This gear idles on the angle sensor's shaft in a micro servo and passes on the third step of the reduction.
- Datum: shaft axis, z = 0 at the shoulder that carries the gear; mm.
- Shaft: 1.5, hardened; shoulder 2.0. It turns slowly with the output.
- Driver at 6.18: 12 teeth, module 0.2, shift +0.6, z -1.0 to 1.1; reduction 4.17.
- Driven wheel, on the driver's axis: 49 teeth, module 0.2, shift -0.7, z 1.1 to 2.4; reduction 3.77.
- Room: a round wall at radius 5.28; a wheel below ends at z -0.3; the output wheel starts at z 2.7.
- 0.025 N m stalled, 1,170 rpm, greased.
- 200,000 a year.

Ratios and neighbours fix 50 teeth on the wheel and 13 on the pinion. What remains is to fit them between the wall and the shaft.

An unshifted 50-tooth wheel would be 10.4 mm across and leave under 0.1 mm to the wall. Shifted inward by 0.9 module, with a longer addendum, it is 10.16 mm across and leaves 0.2 mm. The pinion is shifted outward by 0.4 against undercut, which keeps 0.37 mm of steel between its roots and the bore.

The wheel is 0.8 mm thick and runs 0.3 mm clear of the wheels above and below. The whole gear is 2.6 mm high, so it can rise only 0.1 mm before it meets the output wheel. The bore is 1.52 mm, 0.02 mm over the shaft. Wheel and pinion are one metal injection moulding, sized in the bore and then case-hardened, as the bore rubs on a hard shaft at a different speed.

The model, in build123d:

```python
"""Second gear."""

import math
from collections import namedtuple
from build123d import *

FLOOR_T = 0.8
LEAD_IN = 0.15
WIRE_D = 1.15
BOARD_T = 0.8
MOTOR_L = 12
DECK_T = 0.8
PAD_H = 0.15
BOARD_Z = FLOOR_T + WIRE_D
MOTOR_Z = BOARD_Z + BOARD_T + MOTOR_L
DECK_Z = MOTOR_Z + DECK_T
Teeth = namedtuple("Teeth", "module count shift addendum dedendum")
PRESSURE_ANGLE, ROOT_FILLET = 20, 0.3
SECOND_WHEEL = Teeth(0.2, 50, -0.9, 1.3, 0.9)
SECOND_PINION = Teeth(0.2, 13, 0.4, 0.9, 1.25)
WHEEL_1_T = 0.7
WHEEL_2_T = 0.8
WHEEL_3_T = 1.3
WHEEL_GAP = 0.3
GEAR_2_PLAY = 0.1
RUNNING_PLAY = 0.02  # the middle of H7/f7 at these sizes
GEAR_1_Z = DECK_Z + PAD_H
GEAR_2_Z = GEAR_1_Z + WHEEL_1_T + WHEEL_GAP
GEAR_3_Z = GEAR_2_Z + WHEEL_2_T + WHEEL_GAP
OUT_Z = GEAR_3_Z + WHEEL_3_T + WHEEL_GAP
GEAR_2_H = OUT_Z - GEAR_2_PLAY - GEAR_2_Z
POT_SHAFT_D = 1.5
POT_GEAR_BORE = POT_SHAFT_D + RUNNING_PLAY
UP = (Align.CENTER, Align.CENTER, Align.MIN)


def polar(r, degrees):
    return r * math.cos(math.radians(degrees)), r * math.sin(math.radians(degrees))


def tip_radius(t):
    return t.module * (t.count / 2 + t.shift + t.addendum)


def gear_outline(t, first_tooth):
    """Involute teeth with rounded roots, the middle of one at the angle first_tooth."""
    alpha, step = math.radians(PRESSURE_ANGLE), 360 / t.count
    pitch = t.module * t.count / 2
    base, root, tip = pitch * math.cos(alpha), pitch + t.module * (t.shift - t.dedendum), tip_radius(t)
    thickness = t.module * (math.pi / 2 + 2 * t.shift * math.tan(alpha))

    def half_gap(r):
        roll = math.acos(base / max(r, base))
        return step / 2 - math.degrees(thickness / (2 * pitch) + math.tan(alpha) - alpha - math.tan(roll) + roll)

    radii = [root + (tip - root) * k / 6 for k in range(7)]
    with BuildSketch() as gap:
        with BuildLine():
            for side in (-1, 1):
                Spline(*(polar(r, side * half_gap(r)) for r in radii))
            ThreePointArc(*(polar(root, k * half_gap(root)) for k in (-1, 0, 1)))
            Polyline(polar(tip, -half_gap(tip)), (tip + t.module, 0), polar(tip, half_gap(tip)))
        make_face()
        fillet(gap.vertices().sort_by(Axis.X)[:2], ROOT_FILLET * t.module)
    with BuildLine() as tooth:
        add([edge for edge in gap.edges() if edge.geom_type != GeomType.LINE])
        ThreePointArc(polar(tip, half_gap(tip)), polar(tip, step / 2), polar(tip, step - half_gap(tip)))
    with BuildSketch() as outline:
        make_face([edge.rotate(Axis.Z, first_tooth + (k + 0.5) * step) for k in range(t.count) for edge in tooth.edges()])
    return outline.sketch


wheel = SECOND_WHEEL
wheel_t = WHEEL_2_T
driver_side = 0
pinion = SECOND_PINION
height = GEAR_2_H
driven_side = 0
bore = POT_GEAR_BORE

with BuildPart() as gear:
    extrude(gear_outline(wheel, driver_side + 180 / wheel.count), amount=wheel_t)
    extrude(gear_outline(pinion, driven_side), amount=height)
    Cylinder(bore / 2, height, align=UP, mode=Mode.SUBTRACT)
    Cone(bore / 2 + LEAD_IN, bore / 2, LEAD_IN, align=UP, mode=Mode.SUBTRACT)

result = gear.part
```
